Pressing a button on a prosthetic leg's turntable must free it to rotate, and letting go must lock it again against a twist of 30 N·m; this part does the locking, 1,000 times a year in production. It slides in a 6 mm bore that runs radially out from the leg's axis, with a 5.05 mm slot open upward that ends 21.7 mm from that axis. The rotor's rim lies between radii 18.5 and 22.6 mm and has a 5.05 mm notch from 5 to 8 mm above the bore's axis; inside radius 15 mm all must stay clear at the full 3.8 mm of push, and the button's hub, with a 4 mm hole 3.5 mm deep, starts at radius 32.1 mm.

The rod needs a key that stands up into the notch and leaves it by moving inward. I give it a flat lug 5 mm wide, 2.8 mm thick and 7.7 mm high from the rod's axis. At rest the lug spans radii 18.9 to 21.7 mm, inside the rim. Pushed in by 3.8 mm, it spans 15.1 to 17.9 mm: free of the rim by 0.4 mm at its corners and still outside the clear zone.

At 30 N·m the lug carries 30 / 0.0203 = 1.5 kN. Its section of 14 mm² has 106 MPa in shear, and its flank, which reaches about 2.3 mm into the notch under the rounded top, bears with about 230 MPa. Stainless 420, tempered to 42 HRC, takes this and resists wear.

The rod is turned with a collar, which is milled down to the lug. The 5.95 mm journal and the lug's flanks are ground, since their 0.05 mm of clearance in both slot and notch makes the play the wearer feels. A 3.95 mm stub carries the button.

The part in build123d (millimetres):

```python
"""Lock rod. Its flat lug stands up through the housing's slot into the rotor's notch.

z runs out along the bore from the leg's axis, x points up the leg.
"""

import math
from build123d import *

LOCK_TRAVEL = 3.8
LOCK_ROD_D = 6
LOCK_LUG_FROM, LOCK_LUG_TO, LOCK_LUG_W, LOCK_LUG_H = 18.9, 21.7, 5, 7.7  # pushed in, the lug stays outside the clear zone of 15 mm radius
LOCK_FACE_R = 23.3
BUTTON_HOLLOW = 5
BUTTON_STUB_D = 4
BUTTON_STUB_L = 3
SHOULDER_LAND = 0.25


def steps(start, *runs, edge=0.3, inside=False):
    """The outline (r, z) of turned steps, each (diameter, end), with a chamfer on every outer corner."""
    sign, points = -1 if inside else 1, []
    for k, (d, end) in enumerate(runs):
        low, high = (edge if not 0 <= j < len(runs) else min(edge, sign * (d - runs[j][0]) / 2 - SHOULDER_LAND) for j in (k - 1, k + 1))
        points += [(d / 2 - sign * low, start), (d / 2, start + low)] if low > 0.14 and d else [(d / 2, start)]
        points += [(d / 2, end - high), (d / 2 - sign * high, end)] if high > 0.14 and d else [(d / 2, end)]
        start = end
    return points


def turned(outside, inside=None):
    """The half section of a round piece from its outlines (r, z), both rising. A third number is the radius of the arc that ends there, negative for a fillet."""
    inside = inside or [(0, outside[0][1]), (0, outside[-1][1])]
    edges = [Edge.make_line(outside[k][:2], inside[k][:2]) for k in (0, -1)]
    for line in (outside, inside):
        for a, b in zip(line, line[1:]):
            p, q = Vector(*a[:2]), Vector(*b[:2])
            if len(b) > 2:
                sag = b[2] * (1 - math.sqrt(1 - ((q - p).length / 2 / b[2]) ** 2))
                edges.append(Edge.make_three_point_arc(p, (p + q) / 2 + (q - p).normalized().cross(Vector(0, 0, 1)) * sag, q))
            else:
                edges.append(Edge.make_line(p, q))
    return Plane.XZ * Face(Wire(edges))


BUTTON_Z = LOCK_FACE_R + LOCK_TRAVEL
LOCK_ROD = steps(LOCK_LUG_FROM, (2 * LOCK_LUG_H, LOCK_LUG_TO), (LOCK_ROD_D - 0.05, BUTTON_Z + BUTTON_HOLLOW), (BUTTON_STUB_D - 0.05, BUTTON_Z + BUTTON_HOLLOW + BUTTON_STUB_L), edge=0.2)


def lock_lug_outline():
    with BuildSketch() as outline:
        Circle(LOCK_ROD_D / 2 - 0.025)
        Rectangle(LOCK_LUG_H + 1, LOCK_LUG_W, align=(Align.MIN, Align.CENTER))
    return outline.face()


with BuildPart() as rod:
    revolve(turned(LOCK_ROD), Axis.Z)
    extrude(lock_lug_outline(), 2 * BUTTON_Z, mode=Mode.INTERSECT)

result = rod.part
```
